Design the arm that carries one motor of a racing quadcopter. It is the part that pilots break and replace, and 6,000 are needed a year. Left and right arms should be the same piece.

Take the motor axis as datum. The arm runs inward at 31.5 degrees to the aircraft's cross direction; the centre line is 83.0 mm away across, where it meets the opposite arm.
- Motor foot: M3 threads on 16 and 19 mm circles, the pairs at right angles and 45 degrees to the arm. The screws are 8 mm long, with 3 mm of thread in the foot.
- A 7 mm clip on the motor's shaft turns just below the foot.
- The motor's bell is 27.6 mm across.
- Plates above and below clamp the root from 67 mm inward, with M3 screws at 72.5 and either 80 or 89 mm.
- A 20 mm strap crosses the aircraft 72.2 mm aft or forward of the motor.
- Thrust 13 N upward; side knocks from gates.

An arm that is flat and the same from both faces can be turned over for the other side, so I rout it from 5 mm phenolic laminate. Screws of 8 mm then leave exactly 3 mm for the motor's thread.

Turning it over swaps which pair of motor holes lines up. Two slots, 3.3 mm wide, therefore cover both the 16 and 19 mm circles. The 8 mm centre hole clears the clip by 0.5 mm all round.

The beam is 9 mm wide and grows to 12 mm at the root, where the moment is highest. At the outer screw 13 x 72.5 / ((12 − 3.2) x 5² / 6) gives 26 MPa, safe in flight. A hard gate strike will still break this material; carbon sheet of the same size is the race choice.

The root is cut along the aircraft's centre line to butt on its neighbour, and cut back to leave the strap's lane. All three screw holes are in every arm, so it fits front or rear. Two horns stand out past the bell to take knocks.

The model, in CadQuery:

```python
"""Arm."""

from math import cos, radians, sin
import cadquery as cq

WHEELBASE, MOTOR_BEARING, ARM_SWEEP = 220, 41, 31.5
MOTOR_X, MOTOR_Y = WHEELBASE / 2 * cos(radians(MOTOR_BEARING)), WHEELBASE / 2 * sin(radians(MOTOR_BEARING))
ARM_THICK = 5
M3_CLEAR = 3.2
BEAM, ROOT, TAPER_FROM, TAPER_TO = 9, 12, 47, 70
NUT_AT = 72.5
FRONT_POST_AT = 80
REAR_POST_AT = 89
ROOT_GAP, ROOT_CUT, NOTCH_R = 0.1, 18, 8  # the roots butt on the centre line
CLIP_HOLE = 8  # the clip turns in it, wherever the motor sits in its slots
FOOT_LONG, FOOT_SHORT, FOOT_TURN = 19, 16, 45  # standard 16 x 19 mm M3 motor foot


def on_arm(inward, aside=0.0):
    """A point of the rear left arm in plan: so far in from the motor, and so far aft of the arm's middle."""
    c, s = cos(radians(ARM_SWEEP)), sin(radians(ARM_SWEEP))
    return MOTOR_X - inward * c - aside * s, MOTOR_Y - inward * s + aside * c


def in_arm(x, y):
    """A point of the plan in the arm's own coordinates."""
    c, s = cos(radians(ARM_SWEEP)), sin(radians(ARM_SWEEP))
    dx, dy = x - MOTOR_X, y - MOTOR_Y
    return dx * c + dy * s, dy * c - dx * s


def root_edge(x, side):
    """Where an edge of the arm's root crosses x."""
    return x, on_arm((MOTOR_X - x - side * ROOT / 2 * sin(radians(ARM_SWEEP))) / cos(radians(ARM_SWEEP)), side * ROOT / 2)[1]


def outline(corners):
    """A wire through corners (x, y, radius)."""
    face = cq.Face.makeFromWires(cq.Wire.makePolygon([cq.Vector(x, y, 0) for x, y, _ in corners], close=True))
    for x, y, radius in corners:
        if radius:
            corner = min(face.Vertices(), key=lambda v: (v.Center() - cq.Vector(x, y, 0)).Length)
            face = face.fillet2D(radius, [corner])
    return face.outerWire()


ARM_HOLES = [(-inward, 0) for inward in (NUT_AT, FRONT_POST_AT, REAR_POST_AT)]


def arm_outline():
    horns = [(-3.1, BEAM / 2, 8), (11.6, 16.3, 0.5), (16.9, 14, 0.5), (16.7, 11.2, 0.5), (7, -0.4, 4), (11.9, -6.4, 0.5), (12.2, -9.8, 0.5), (7.1, -11.7, 0.5)]
    lobe = [(0.3, -6.8, 5), (-7.4, -12.6, 3.6), (-13.4, -BEAM / 2, 4)]
    cut_x = root_edge(0, -1)[0] + (ROOT_CUT - root_edge(0, -1)[1]) / sin(radians(ARM_SWEEP)) * cos(radians(ARM_SWEEP))
    root = [(*in_arm(cut_x, ROOT_CUT), 2), (*in_arm(ROOT_GAP / 2, ROOT_CUT), 1), (*in_arm(ROOT_GAP / 2, root_edge(2.2, 1)[1]), 0), (*in_arm(*root_edge(2.2, 1)), NOTCH_R - 1)]
    taper = [(-TAPER_FROM, -BEAM / 2, 0), (-TAPER_TO, -ROOT / 2, 0)]
    return outline(horns + lobe + taper + root + [(x, -y, r) for x, y, r in reversed(taper)])


arm = (
    cq.Workplane("XY")
    .add(arm_outline())
    .toPending()
    .extrude(ARM_THICK)
    .pushPoints([(0, 0)])
    .circle(CLIP_HOLE / 2)
    .cutThruAll()
    .pushPoints(ARM_HOLES)
    .circle(M3_CLEAR / 2)
    .cutThruAll()
    # slots, so that the arm takes the motor either way up
    .polarArray((FOOT_LONG + FOOT_SHORT) / 4, FOOT_TURN, 360, 2)
    .slot2D((FOOT_LONG - FOOT_SHORT) / 2 + M3_CLEAR + 0.1, M3_CLEAR + 0.1)
    .cutThruAll()
)

result = arm
```
